This piece plugs a toy robot's arm into its shoulder gear and forms the inner half of the arm's hinge. 200,000 a year, for indoor play.

Datum is the gear's face. The recess is 20 mm square and 5.5 mm deep. Ribs 3 mm wide in mid-side stand 18.8 mm apart, and guide ribs at 6.5 mm to either side stand 19.0 mm apart. A 12 mm hub fills its centre up to 1.3 mm below the face.

The hinge axis runs across, 18 mm above the face. The arm's fork has a 15 mm gap with its floor 7.4 mm from the axis, and its ends are rounded to 9.5 mm about it. One cheek carries a V-shaped rib, 0.25 mm high, that should click every 12 degrees over 90 degrees each way. The pin is 4.4 mm thick, with barbs 7.0 mm long and 5.4 mm across at mid-length that must catch inside this piece.

Posing the arm levers the push fit by 100 N mm.

It has to grip a recess by its outside and be hollow twice: for the hub below and for the pin's barbs above.

The lower part is a closed square sleeve, 18.8 mm outside. Lands in mid-side measure 19.0 mm and run from 0.5 mm above the recess's floor up to the gear's face, so levering does not rock them loose. Lands near the corners only meet the guide ribs. The fit should hold about 200 N mm, still to be tested, against the 100 N mm of posing.

The sleeve's top lies 8 mm above the gear, 10 mm below the axis, so the fork's round ends pass with 0.5 mm to spare. The lug is 14 mm wide and fits the fork's 7.4 mm floor. With a ring 0.35 mm high on each side it fills the 15 mm gap. Each ring has 30 grooves, one every 12 degrees.

Between the 4.6 mm eyes a hollow 7.4 mm wide takes the 7.0 mm barbs. ABS is moulded along the sleeve, with two slides for eyes and rings.

The model, in build123d:

```python
"""Arm base. z = 0 is the sleeve's mouth, on the floor of the gear's recess, 5.5 mm below the gear's face; z points toward the hinge.
Its lands run from 0.5 mm above the mouth up to the gear's face. The middle ones grip; those at the stiff corners just meet the guide ribs when it is home:
it should come off with about 25 N, hold about 200 N mm without slipping, and wedge when the arm is levered harder, all still to be tested."""

from functools import cache
from math import acos, atan2, degrees, radians, tan
from build123d import *

WALL = 1.5
DRAFT = 0.6  # long cores and square sides
FREE_DRAFT = 1.0  # faces that fit nothing
LEAD = 0.4  # lead-in of sockets, plugs and hubs
SQUARE, CORNER, MOUTH_EDGE = 19, 1.5, 0.5
SOCKET, SOCKET_CORNER = SQUARE - 2 * WALL, 0.6
SEAT = 6  # parallel length of sockets and plugs
PLUG_PLAY = 0.05
RECESS_DEPTH = 5.5
GUIDE_RIB_AT = 6.5
SPIGOT = 18.8
SPIGOT_LAND = 3
ROOT_PIN = 31
EYE_D = 4.6
FUNNEL_ANGLE = 35
RING_HIGH, RING_EDGE, RING_LEAD = 0.35, 0.8, 0.6  # the grooved ring
CLICK, CLICK_WIDTH, CLICK_LENGTH = 0.25, 1.1, 2  # the fork is bent only between two clicks, so it takes no set
ARM_CLICK = 12
HINGE_RISE = 10  # a hinge's axis above the closed end of its sleeve
BASE_LENGTH, LUG_WIDTH = 13.5, 14
LUG_HOLLOW = 7.4
LINK_THICK = 18
CHEEK_GAP = LINK_THICK - 2 * WALL
ARM_LUG = (BASE_LENGTH, LUG_WIDTH, CHEEK_GAP - 2 * RING_HIGH, LUG_HOLLOW)
STANDING = (Align.CENTER, Align.CENTER, Align.MIN)


def square(size, corner, z=0):
    with BuildSketch(Plane.XY.offset(z)) as sketch:
        RectangleRounded(size, size, corner)
    return sketch.sketch


def outline(points, plane=Plane.XY):
    with BuildSketch(plane) as sketch:
        Polygon(*points, align=None)
        if sketch.face().normal_at().Z < 0:
            Polygon(*points[::-1], align=None, mode=Mode.REPLACE)
    return sketch.sketch


def ear(root, rise, radius, plane):
    """A lug that tapers from its root to a round eye."""
    eye, corner = Vector(0, rise), Vector(root / 2, 0)
    touch = eye + (corner - eye).normalized().rotate(Axis.Z, degrees(acos(radius / (corner - eye).length))) * radius
    with BuildSketch(plane) as sketch:
        with BuildLine():
            Polyline((-touch.X, touch.Y), -corner, corner, touch)
            ThreePointArc(touch, (0, rise + radius), (-touch.X, touch.Y))
        make_face()
    return sketch.sketch


def upper(part):
    return part.edges().group_by(Axis.Z)[-1]


def slope(height, angle=FREE_DRAFT):
    return height * tan(radians(angle))


def drafted(sketch, height, angle=DRAFT):
    """A sketch drawn up along z, its sides leaning in."""
    with BuildPart() as part:
        extrude(sketch, height, dir=(0, 0, 1))
        draft(part.faces().sort_by(Axis.Z)[1:-1], Plane.XY.offset(sketch.bounding_box().min.Z), angle)
    return part.part


def tapered_square(size, corner, height):
    return drafted(square(size, corner), height)


def facing(origin, way):
    """A place whose z axis points along x or y."""
    return Plane(origin, x_dir=(0, 0, 1), z_dir=way).location


@cache
def socket(depth, size=SOCKET, seat=SEAT, corner=SOCKET_CORNER, lead=LEAD, lead_length=LEAD):
    """The room of a square socket, from its mouth along z."""
    with BuildPart() as room:
        extrude(square(size + 2 * lead, corner + lead), lead_length, taper=degrees(atan2(lead, lead_length)))
        if seat:
            extrude(square(size, corner), seat)
        if depth > seat:
            add(drafted(square(size, corner, seat), depth - seat))
    return room.part


def lands(length, seat, lead, at=0, across=SQUARE):
    """A land on each of four sides, for the ribs of a recess: drafted, then parallel over the seat, then sloping back into the wall."""
    out, root, free = across / 2, SQUARE / 2 - 0.6, length - seat - lead
    foot = [(out + slope(free, DRAFT), 0)] if free > 0 else []
    foot += [(out, max(free, 0))] if seat else []
    with BuildPart() as part:
        for k in range(4):
            section = outline([(root, 0), *foot, (out, length - lead), (root, length)], Plane.XZ.rotated((0, 0, 90 * k)).offset(at))
            extrude(section, SPIGOT_LAND / 2, both=True)
    return part.part


@cache
def closed_sleeve(length):
    """A socket with a closed top, its mouth at z = 0. The socket is drafted all along and measures SOCKET at the depth SEAT; here it gives room to the gear's hub."""
    with BuildPart() as part:
        add(tapered_square(SPIGOT, CORNER, length))
        fillet(upper(part), 1)
        fillet(part.edges().group_by(Axis.Z)[0], MOUTH_EDGE)
        add(socket(length - WALL, SOCKET + 2 * slope(SEAT, DRAFT), 0), mode=Mode.SUBTRACT)
    return part.part


def eye_room(face, funnel=LEAD):
    """Half the room of a hinge pin, from the middle along z, with a funnel in the face that lies that high."""
    r = EYE_D / 2
    mouth = r + slope(funnel, FUNNEL_ANGLE)
    with BuildPart() as room:
        revolve(outline([(0, 0), (r, 0), (r, face - funnel), (mouth, face), (mouth, ROOT_PIN), (0, ROOT_PIN)], Plane.XZ), Axis.Z)
    return room.part


def click_vee(start, face):
    """Section of a groove or rib that points down from a face, that far along x."""
    return outline([(0, face - CLICK), (CLICK_WIDTH, face + CLICK), (-CLICK_WIDTH, face + CLICK)], Plane.YZ.offset(start))


def click_ring(width, thick, step):
    """The grooved ring on the upper face of an inner part of that size; its sloping side leads it into the fork."""
    r, face = width / 2 - RING_EDGE, thick / 2 + RING_HIGH
    with BuildPart() as groove:
        extrude(click_vee(r - CLICK_LENGTH, face), CLICK_LENGTH + RING_EDGE, dir=(1, 0, 0))
    with BuildPart() as ring:
        with Locations((0, 0, face - RING_LEAD)):
            Cone(r + RING_LEAD, r, RING_LEAD, align=STANDING)
        with PolarLocations(0, 360 // step):
            add(groove.part, mode=Mode.SUBTRACT)
    return ring.part


def lug(width, length, start, axis):
    """A round-topped lug along z, drafted in its length."""
    with BuildPart() as part:
        extrude(ear(width + 2 * slope(axis - start), axis - start, width / 2, Plane.XZ.shift_origin((0, 0, start))), length / 2, both=True)
        high = axis - start + width / 2
        ends = [(-length / 2, start), (length / 2, start), (length / 2 - slope(high, DRAFT), start + high), (slope(high, DRAFT) - length / 2, start + high)]
        extrude(outline(ends, Plane.YZ), width, both=True, mode=Mode.INTERSECT)
    return part.part


def lug_hollow(length, width, thick, hollow, wall=WALL):
    """The hollow of a lug: wide below the eyes, and narrow between them, where the pin's barbs lie."""
    start = length - WALL
    with BuildSketch(Plane.XY.offset(start)) as plan:
        RectangleRounded(width - 2 * wall, thick - 2 * wall, SOCKET_CORNER)
    with BuildPart() as room:
        add(drafted(plan.sketch, HINGE_RISE - EYE_D / 2 - wall))
        add(lug(width - 2 * wall - 0.4, hollow + 2 * (WALL - wall + slope(HINGE_RISE + WALL, DRAFT)), start, length + HINGE_RISE))
    return room.part


def sleeve_with_lug(length, width, thick, hollow, click):
    """A closed socket with a hollow hinge lug, cored from inside the socket."""
    axis = length + HINGE_RISE
    with BuildPart() as part:
        add(closed_sleeve(length))
        add(lug(width, thick, length, axis))
        add(lug_hollow(length, width, thick, hollow), mode=Mode.SUBTRACT)
        with Locations(*[facing((0, 0, axis), (0, side, 0)) for side in (-1, 1)]):
            add(click_ring(width, thick, click))
            add(eye_room(thick / 2 + RING_HIGH), mode=Mode.SUBTRACT)
    return part.part


length = RECESS_DEPTH - MOUTH_EDGE + LEAD
with BuildPart() as base:
    add(sleeve_with_lug(*ARM_LUG, ARM_CLICK))
    with Locations((0, 0, MOUTH_EDGE)):
        add(lands(length, length, LEAD))
        for at in (-GUIDE_RIB_AT, GUIDE_RIB_AT):
            add(lands(length, 0, LEAD, at, SQUARE - PLUG_PLAY))

result = base.part
```
